When a switch blade leaves its contact at 600 V and 30 A, the arc has to be pulled away, split and cooled. We do this with small plates set across the blade's path, three in each of six stacks, so 54,000 a year.

Take the rotor's axis as datum. The blade is 3 mm thick, its tip sweeps a radius of 36.4 mm, and it passes through every plate. A stack may use the space from 20 to 46 mm from the axis.

Two insulating side cheeks, 1.5 mm thick, stand with their inner faces 20 mm apart, centred on the blade. Each has slots 7.96 x 1.5 mm, centred 33.5 mm from the axis. There is about 9 mm free behind the cheeks. The plates must stay put without any other fixing.

Steel is the choice because it is magnetic: the arc's own field pulls it into a notch in the plate. At 54,000 a year a blanking die is easily justified. The plates are 1.5 mm DC01, zinc-plated, to suit the slots.

Each plate is 20 mm wide and 17 mm long, from 25 to 42 mm from the rotor's axis. The notch opens 13 mm wide toward the rotor and narrows to 6 mm over a depth of 13 mm. That ends it at 38 mm, 1.6 mm beyond the blade's tip, with at least 1.5 mm on each side of the blade. Behind it 4 mm of steel joins the two arms. The four corners of the notch, at mouth and throat, are rounded to 1.5 mm.

An 8 mm tenon on each side presses into its 7.96 mm slot. The 0.04 mm of interference holds the stack together. Tenons stand 0.5 mm proud of the cheeks, within the free space.

The model, in build123d:

```python
"""Arc grid. A splitter plate: the blade's tip swings through its notch, which draws the arc in.
Drawn about its middle, which lies 33.5 mm from the rotor's axis; y points away from the axis, and GRID_Y is measured from it."""

from build123d import *

GRID_T = 1.5
GRID_W = 20
GRID_Y = (25, 42)
GRID_NOTCH = (13, 6, 13)
GRID_TENON = 8
GRID_L = GRID_Y[1] - GRID_Y[0]

mouth, throat, deep = GRID_NOTCH
with BuildPart() as p:
    with BuildSketch() as s:
        Rectangle(GRID_W, GRID_L)
        Rectangle(GRID_W + 2 * GRID_T + 1, GRID_TENON)
        half = [(mouth / 2, -GRID_L / 2), (throat / 2, deep - GRID_L / 2)]
        Polygon(*half, *[(-x, y) for x, y in half[::-1]], align=None, mode=Mode.SUBTRACT)
        fillet(s.vertices().filter_by_position(Axis.X, -mouth / 2, mouth / 2), 1.5)
    extrude(amount=GRID_T)

result = p.part
```
